Students using a research vehicle want to fix extra equipment on its rear deck, left and right of an electrical box, and move it without drilling. This part gives them the place to do so. Distances run aft from the rear face of a cabin post.

- The deck is 2 mm sheet, flat, and ends 220 mm behind the post.
- Under it, in the frame, are M6 threads at 35 and 140 mm. They start right below the sheet, and screws there should also hold the deck down.
- The box's lid ends 18 mm inboard of the line of threads.
- The rest of the vehicle uses M6 nuts for 8 mm slots.
- Load: up to 225 N on each side, anywhere along the part.
- One end stays open, where hands pass.
- Two per vehicle, 600 a year.

Equipment that moves without drilling calls for a continuous slot, and the users already have nuts for 8 mm slots. So this is a length of 30 × 30 mm slotted profile in 6063-T6, sawn to 185.5 mm. It starts 0.5 mm behind the post, so that saw tolerance cannot make the two touch. It is 15 mm wide either side of the threads, 3 mm clear of the box's lid.

Two 6.6 mm holes go straight through, over the frame's threads. At the top each is opened to 11 mm through the slot's lips, so the screw's head drops to the slot's floor. It stays below the surface, and equipment can sit right over it.

Resting on the deck between screws 105 mm apart, the rail hardly bends under 225 N. The rear end stays open, so its edges are broken 0.3 mm.

CAD program (FreeCAD, mm):

```python
"""Deck rail. x runs aft, with the cabin post's rear face at x = 200; y and z are measured from the rail's axis, and z points up."""

import FreeCAD as App
import Part
from FreeCAD import Vector

DOWN, AFT = Vector(0, 0, -1), Vector(1, 0, 0)
CLEAR = {3: 3.4, 4: 4.5, 5: 5.5, 6: 6.6, 8: 9, 10: 11}
EDGE_BREAK = 0.3  # on cut edges that a hand meets
NOSE_X = -425
DECK_BOLTS_X = (235, 340)
BEAM = 30
SLOT = [(4.1, 16), (4.1, 12.8), (8.25, 12.8), (8.25, 9.65), (5.1, 6.5)]
CORE_D = 6.8
CORNER_HOLE = (11.5, 3.6)
BEAM_R = 2
POST_X = (NOSE_X + BEAM / 2, 185)
DECK_RAIL_END = 386


def bolt_holes(places):
    """M6 bolts whose heads lie on the floor of the upper slot."""
    return [Part.makeCylinder(d / 2, depth, Vector(x, 0, BEAM / 2), DOWN) for x in places for d, depth in ((CLEAR[6], BEAM), (11, 4))]


def symmetric(half):
    """The corners of a right half, and their mirror images."""
    return [*half, *((-c[0], *c[1:]) for c in reversed(half))]


def break_end(length, x, within):
    """Breaks the open end of the profile at x: slots and holes within that distance of its axis are chamfered, and the rest is rounded."""
    def inside(edge):
        return max(abs(edge.CenterOfMass.y), abs(edge.CenterOfMass.z)) < within

    def end_edges(shape):
        return [f for f in shape.Faces if abs(f.CenterOfMass.x - x) < 1e-4][0].Edges

    length = length.makeChamfer(EDGE_BREAK, [e for e in end_edges(length) if inside(e)])
    return length.makeFillet(EDGE_BREAK, [e for e in end_edges(length) if not inside(e)])


def beam(start, end):
    length = end - start
    blank = Part.makeBox(length, BEAM, BEAM, Vector(start, -BEAM / 2, -BEAM / 2))
    blank = blank.makeFillet(BEAM_R, [e for e in blank.Edges if e.BoundBox.XLength > length / 2])

    corners = [Vector(start, y, z) for y, z in symmetric(SLOT[::-1])]
    slot = Part.Face(Part.makePolygon(corners + corners[:1])).extrude(AFT * length)
    cuts = [slot.rotated(Vector(0, 0, 0), AFT, angle) for angle in (0, 90, 180, 270)]

    cuts.append(Part.makeCylinder(CORE_D / 2, length, Vector(start, 0, 0), AFT))
    for y in (-CORNER_HOLE[0], CORNER_HOLE[0]):
        for z in (-CORNER_HOLE[0], CORNER_HOLE[0]):
            cuts.append(Part.makeCylinder(CORNER_HOLE[1] / 2, length, Vector(start, y, z), AFT))

    for tool in cuts:
        blank = blank.cut(tool)
    return blank


start, end = POST_X[1] + BEAM / 2 + 0.5, DECK_RAIL_END
rail = beam(start, end)
rail = break_end(rail, end, SLOT[1][1] + 0.5)
for hole in bolt_holes(DECK_BOLTS_X):
    rail = rail.cut(hole)

result = rail
Part.show(result)
```
